On a light aircraft's landing leg, one fitting joins the leg, its brace and the wheel fork. The datum is the leg's foot, on its axis; the leg's tube runs on 8 mm past it. The leg is a 10 mm carbon tube that leans 8° from vertical, foot aft. A 7 mm brace tube meets its axis 124 mm above the foot and rises aft at 47° to the horizontal. Two fork plates, 27.2 mm apart inside, run aft and 24° downward; their M3 bolts lie 13 mm either side of the datum along the fork. A 170 mm wheel turns 113 mm along it. A hard landing pushes the axle up with 102 N. Eight a year, used on wet grass.

Three directions meet here, and eight pieces a year don't pay for a mould, so I sinter it in nylon and glue the tubes in.

The axle is 103 mm behind the foot, so landing puts 10.5 N m into the fitting. I let it grip the leg in two places about 120 mm apart. The carbon is several times as stiff as the nylon between them, so most of that moment enters the leg in the lower grip, which is 22 mm long. Even all of it would press there with 13 MPa at most, which the nylon bears. Between the grips the sleeve swells to 21 mm with a 1 mm wall. The hollow opens into the 10.2 mm bore, so powder can get out.

The brace enters a socket 24 mm deep, beside the upper grip. At the foot, two 8 mm bosses 27.2 mm long space the plates. The bolts pass about 4 mm clear of the leg, so the carbon isn't drilled. The bosses stand 5.6 mm out of a 16 mm block; at about 230 N per end they see 26 MPa even without help from the bolts.

The part in CadQuery (millimetres):

```python
"""Knee. The sleeve on the leg's lower end: takes the brace above and the fork below. Its origin is the leg's foot."""

import math

import cadquery as cq

GLUE = 0.2
M3_CLEAR = 3.4
LEG_Y = -340
LEG_Z = -41
LEG_RAKE = 8
LEG_L = 414
LEG_D = 10
KNEE_AT = 290
KNEE_D = 21
BRACE_D = 7
BRACE_Y = -40
BRACE_SEAT = 10
FORK_ANGLE = 24
FORK_W = 27.2
FORK_BOLTS = 26
X = cq.Vector(1, 0, 0)


def along(point, way):
    """A workplane at a point of the centre plane that faces the given way."""
    return cq.Workplane(cq.Plane(origin=point, xDir=X, normal=way))


rake, tilt = math.radians(LEG_RAKE), math.radians(FORK_ANGLE)
LEG_TOP, LEG_WAY = cq.Vector(0, LEG_Y, LEG_Z), cq.Vector(0, math.sin(rake), -math.cos(rake))
KNEE, LEG_FOOT = LEG_TOP + LEG_WAY * KNEE_AT, LEG_TOP + LEG_WAY * LEG_L
BRACE_TOP = cq.Vector(0, BRACE_Y, LEG_Z - 4)
BRACE_WAY = (BRACE_TOP - KNEE).normalized()
FORK_WAY = cq.Vector(0, math.cos(tilt), -math.sin(tilt))

up, knee = LEG_WAY * -1, KNEE - LEG_FOOT
top, bore = LEG_L - KNEE_AT + 14, (LEG_D + GLUE) / 2

sleeve = (
    along((0, 0, 0), X.cross(up))
    .polyline([(bore - 1, -8), (bore + 2, -8), (bore + 2, 12), (KNEE_D / 2, 28), (KNEE_D / 2, 88), (bore + 2, 104), (bore + 1.5, top), (bore - 1, top),
               (bore - 1, 105), (KNEE_D / 2 - 1, 87), (KNEE_D / 2 - 1, 29), (bore - 1, 11)])
    .close()
    .revolve(360, (0, 0, 0), (0, 1, 0))
)
brace_socket = along(knee, BRACE_WAY).circle(BRACE_D / 2 + 1.5).extrude(BRACE_SEAT + 24)

fork_plane = cq.Plane(origin=(0, 0, 0), xDir=FORK_WAY, normal=X)
bolts = [(-FORK_BOLTS / 2, 0), (FORK_BOLTS / 2, 0)]
fork_lug = cq.Workplane(fork_plane).slot2D(FORK_BOLTS + 7.6, 7.6).extrude(8, both=True)
bosses = cq.Workplane(fork_plane).pushPoints(bolts).circle(4).extrude(FORK_W / 2, both=True)
bolt_holes = cq.Workplane(fork_plane).pushPoints(bolts).circle(M3_CLEAR / 2).extrude(FORK_W, both=True)

leg_bore = along((0, 0, 0), up).circle(bore).extrude(LEG_L, both=True)
brace_bore = along(knee + BRACE_WAY * BRACE_SEAT, BRACE_WAY).circle((BRACE_D + GLUE) / 2).extrude(30)

result = (
    sleeve.union(brace_socket)
    .union(fork_lug)
    .union(bosses)
    .cut(bolt_holes)
    .cut(leg_bore)
    .cut(brace_bore)
)
```
